This link pulls an office chair's recline spring. It hangs from an 11.9 mm cross pin in the seat's frame; take that pin's centre as datum. The pin rises 11.5 mm as the sitter leans back, and the link pulls with up to 4.6 kN.

It runs down through a fixed plastic guide with a 16.8 mm bore, which lies 44.5 to 47.5 mm below the pin when the chair is upright. Lower down, an M12 nut turned by a hand knob sets the spring. At the middle setting the nut's lower face is 103 mm below the pin. Above the nut, and moving with it, is a spring cup whose lid has a 12.6 mm hole, its top 25 mm above that face.

The nut must stop after 3.5 mm down and 4.4 mm up, and must not come off. A 2 mm washer and M5 × 10 screw are available. 20,000 a year.

Pull, guidance and both end stops can all sit on one round bolt. It is cold headed from 23MnB4, with a rolled thread, then cross drilled, tapped, quenched and tempered, and zinc plated. The M12 × 1.75 thread has 84 mm² of stress area, so 4.6 kN gives 55 MPa.

The head is 22 mm across and 21 mm tall, with a 12.2 mm eye for the pin. At the eye about 126 mm² remains, or 37 MPa. Below it a 16 mm shank slides in the guide with 0.8 mm of play, enough for the bolt to lean slightly as the pin swings.

The shank ends in a shoulder 73.6 mm below the pin. The spring cup's lid meets it after 4.4 mm of upward travel. The bolt ends at 106.5 mm, where the washer stops the nut after 3.5 mm down. The M5 hole in the end is deeper than the 8 mm the screw reaches.

The model, in CadQuery:

```python
"""Tension bolt. It hangs on the hanger pin, at z = 0. Its shoulder ends the knob's travel one way, a washer screwed to its end the other."""

import cadquery as cq

HANGER = (-112, 37.5)
KNOB_LOW = -78
KNOB_WALL = 2.5
TENSION_D, TENSION_PITCH, TURNS_SOFT, TURNS_FIRM = 12, 1.75, 2, 2.5  # M12; softest, the spring is still pressed 4; firmest and reclined, it is 9 from solid
BOLT_HEAD_D = 22
BOLT_HEAD_H = 21
BOLT_EYE = 12.2
BOLT_SHANK = 16
BOLT_END = -69
STOP_SCREW_L = 10
NUT_H = 10
NUT_NECK_H = 3
NUT_Z = BOLT_END + TURNS_SOFT * TENSION_PITCH
THRUST_H = 9
THRUST_Z = NUT_Z + NUT_H + NUT_NECK_H
CUP_T = 3
CUP_Z = KNOB_LOW + KNOB_WALL + 0.5
CUP_H = THRUST_Z + THRUST_H + CUP_T - CUP_Z
BOLT_SHOULDER = CUP_Z + CUP_H + TURNS_FIRM * TENSION_PITCH

end, shoulder, head, r = BOLT_END - HANGER[1], BOLT_SHOULDER - HANGER[1], BOLT_HEAD_H / 2, BOLT_HEAD_D / 2
bolt = (
    cq.Workplane("XZ")
    .polyline([(0, end), (TENSION_D / 2, end), (TENSION_D / 2, shoulder), (BOLT_SHANK / 2, shoulder), (BOLT_SHANK / 2, -head), (r, -head), (r, head), (0, head)])
    .close()
    .revolve(360, (0, 0, 0), (0, 1, 0))
)
bolt = bolt.edges(cq.selectors.BoxSelector((-r, -r, -head - 1), (r, r, -head + 1))).fillet(1)
bolt = bolt.faces(">Z").edges().fillet(2)
bolt = bolt.cut(cq.Workplane("YZ").circle(BOLT_EYE / 2).extrude(BOLT_HEAD_D, both=True))

bolt_end = cq.Workplane("XY", origin=(0, 0, end))
bolt = bolt.cut(bolt_end.circle(2.5).extrude(STOP_SCREW_L + 1))  # M5
bolt = bolt.cut(bolt_end.circle(2.1).extrude(STOP_SCREW_L + 4))

result = bolt
```
